- Holds eight wires by hand-laying, then carries them onto fixed blades in a data jack; used again when rewiring.
- Datum: middle of the jack's face; y rearward, z up, mm. Positions are with the cap home.
- Wires: 1.05 to 1.5 over the insulation, coming as four pairs from behind along the axis; centres at y 21.0.
- Blades: 0.4 thick, 2.4 wide, at x ±4.4, z 3.3, 0.4, -2.5 and -5.4; tips at y 22.6.
- Terminal block: hollow 12.0 x 14.5, floor at y 19.3, rear face at y 23.6. Beyond z ±4.4 the floor is notched 4.0 wide for catches, with free room forward to y 16.2. Guides from y 19.7 to 23.6 stand inward to z ±6.3, 5.2 wide above and 3.6 below.
- Two shells turn about y 20.9, z ±9.35. Their ribs, outside x ±3.5 and beyond z ±4.4, push with 100 N each over the last 2.2 and end at y 25.05.
- Before that push, the cap must stay put by itself.
- V-0 plastic; 500,000 a year.

Each wire must be gripped close to its blade, or it would bend away instead of being cut. The cap has a comb on both sides of each blade row, with a 0.8 mm slot between them that leaves 0.2 mm at each blade face.

The keyhole notches open at 1.8 mm, narrow to 0.95 mm lips and end in a 1.5 mm seat, so laid wires stay in while they are trimmed. A 1.05 mm wire could slip out between lips 1.05 mm apart; these hold it by 0.1 mm. I mould the cap in V-0 polycarbonate, with two slides for the notches.

The back is crowned at both ends with a 5 mm radius, so the shells' ribs roll on it. Its ends stop on the block's rear face. The pairs come through an opening of 5.8 x 8.6 mm.

Two catches, 3.0 mm wide and 1.15 mm thick, click behind the guides 2.2 mm short of home. Their barbs slope, so the cap can be pushed on or pulled out. Slots of unequal width in the back match the guides, but alone they would stop a reversed cap only 0.6 mm short of home, after it has clicked in and pressed its wires onto the wrong blades. So the cap has a web on each side of the lower guide, from x ±1.95 out to the inner combs, z -6.4 to -7.1 and y 19.4 to 23.0. On a reversed cap these webs meet the wider upper guide 4.2 mm short of home, before the catches click.

The model, in CadQuery:

```python
"""Wire cap."""

from math import radians, tan
import cadquery as cq

DRAFT = 0.6
PLAY = 0.05
COLLAR_END = 22.5
ROW_X = 4.4
ROW_Z = -1.05
ROW_PITCH = 2.9
BLOCK_T = 1.05
FLOOR_Y = (18.1, 19.3)
GUIDE_Y, GUIDE_Z, GUIDES = 19.7, (6.3, 7.4), ((1, 5.2), (-1, 3.6))  # unequal widths key the cap, through its webs
CAP_W, CAP_H, CAP_ROOF, CAP_END, CAP_PLAY, CAP_LIFT = 11.8, 14.3, 23.0, 25.0, 0.1, 2.2
CROWN_R, CROWN_ANGLE, CROWN_Z, CAP_EAR, PAIRS_W, PAIRS_H = 5.0, 28, 7.2, 8.6, 5.9, 8.6
WIRE_Y, WIRE_SEAT, WIRE_PINCH, WIRE_MOUTH, BLADE_SLOT = 21.0, 1.5, 0.95, 1.8, 0.8  # for cores of 1.05 to 1.5
CATCH_W = 3.0
CATCH_T = 1.15
CATCH_TIP = 16.5
CATCH_BARB = 0.4
WEB_Z = (-7.1, -6.4)  # clear of the lowest wire's notch
SLOPE = tan(radians(DRAFT))
BLOCK_FRONT = COLLAR_END + PLAY
BLOCK_BACK = BLOCK_FRONT + BLOCK_T
CAP_FRONT, CATCH_Z = FLOOR_Y[1] + CAP_PLAY, GUIDE_Z[0] - CAP_PLAY - PLAY
WAYS = [ROW_Z + (1.5 - k) * ROW_PITCH for k in range(4)]


def forward(y):
    """The plane across the jack at y, to extrude toward the face."""
    return cq.Workplane("XZ", origin=(0, y, 0))


def rearward(y):
    """The plane across the jack at y, to extrude toward the cable."""
    return cq.Workplane(cq.Plane(origin=(0, y, 0), xDir=(-1, 0, 0), normal=(0, 1, 0)))


def rounded(width, height, radius):
    """A rectangle with rounded corners."""
    return cq.Sketch().rect(width, height).vertices().fillet(radius)


def wire_ways():
    """Keyhole notches across the cap: their lips keep each wire in, and their crowns push it home on both sides of its blade."""
    half = [(CAP_FRONT, WIRE_MOUTH / 2), (WIRE_Y - WIRE_SEAT / 2, WIRE_PINCH / 2), (WIRE_Y, WIRE_PINCH / 2)]
    mouth = (
        cq.Workplane("YZ")
        .polyline(half + [(y, -z) for y, z in reversed(half)])
        .close()
        .extrude(CAP_W, both=True)
    )
    seat = cq.Workplane("YZ").moveTo(WIRE_Y, 0).circle(WIRE_SEAT / 2).extrude(CAP_W, both=True)
    way = mouth.union(seat)
    return [way.translate((0, 0, z)) for z in WAYS]


crown = [(BLOCK_BACK, CAP_EAR), (CAP_END - (CAP_EAR - CROWN_Z) * tan(radians(CROWN_ANGLE)), CAP_EAR), (CAP_END, CROWN_Z)]
slot = [(BLADE_SLOT / 2 + 0.2, CAP_FRONT), (BLADE_SLOT / 2, CAP_FRONT + 0.3), (BLADE_SLOT / 2 - PLAY, CAP_ROOF)]
barb, lean = GUIDE_Y - CAP_LIFT, (CAP_ROOF - CATCH_TIP) * SLOPE

# back, crowned at both ends, where the shells' ribs roll on it
cap = (
    cq.Workplane("YZ")
    .polyline(crown + [(y, -z) for y, z in reversed(crown)])
    .close()
    .extrude(CAP_W / 2, both=True)
    .edges("|X and >Y")
    .fillet(CROWN_R)
)
cap = cap.union(
    forward(BLOCK_BACK).placeSketch(rounded(CAP_W, CAP_H, 0.3)).extrude(BLOCK_BACK - CAP_FRONT, taper=DRAFT)
)

# room for the pairs, between the inner combs
cap = cap.cut(rearward(CAP_FRONT).rect(PAIRS_W, 2 * CAP_H).extrude(CAP_ROOF - CAP_FRONT, taper=DRAFT))

# a web on each side of the lower guide; on a reversed cap they meet the wider upper guide before the catches click
web_in, web_out = GUIDES[1][1] / 2 + 1.5 * CAP_PLAY, PAIRS_W / 2 + CAP_PLAY  # sunk a little into the inner comb
for hand in (-1, 1):
    cap = cap.union(
        forward(CAP_ROOF)
        .center(hand * (web_in + web_out) / 2, sum(WEB_Z) / 2)
        .rect(web_out - web_in, WEB_Z[1] - WEB_Z[0])
        .extrude(CAP_ROOF - CAP_FRONT, taper=DRAFT)
    )

# a slot for each row of blades
blades = (
    cq.Workplane("XY")
    .polyline(slot + [(-x, y) for x, y in reversed(slot)])
    .close()
    .extrude(CAP_H, both=True)
)
for x in (-ROW_X, ROW_X):
    cap = cap.cut(blades.translate((x, 0, 0)))

# the four pairs come through the middle, the guides through the ends
cap = cap.cut(
    forward(CAP_END).placeSketch(rounded(PAIRS_W - CAP_PLAY, PAIRS_H, 1.4)).extrude(CAP_END - CAP_ROOF)
)
for hand, width in GUIDES:
    cap = cap.cut(
        forward(CAP_END)
        .center(0, hand * (CATCH_Z + CAP_H) / 2)
        .rect(width + 3 * CAP_PLAY, CAP_H - CATCH_Z)
        .extrude(CAP_END - CAP_ROOF)
    )

for way in wire_ways():
    cap = cap.cut(way)

# two catches guide the cap and hold it level over the blades, with about 10 N
catch = (
    cq.Workplane("YZ")
    .polyline([
        (CAP_ROOF, CATCH_Z - CATCH_T),
        (CAP_ROOF, CATCH_Z),
        (barb, CATCH_Z + lean),
        (barb - CATCH_BARB, CATCH_Z + lean + CATCH_BARB),
        (CATCH_TIP, CATCH_Z),
        (CATCH_TIP, CATCH_Z - CATCH_T + 2 * lean),
    ])
    .close()
    .extrude(CATCH_W / 2, both=True)
    .edges("|X and >Z")
    .fillet(0.2)
)
cap = cap.union(catch).union(catch.mirror("XY"))

result = cap
```
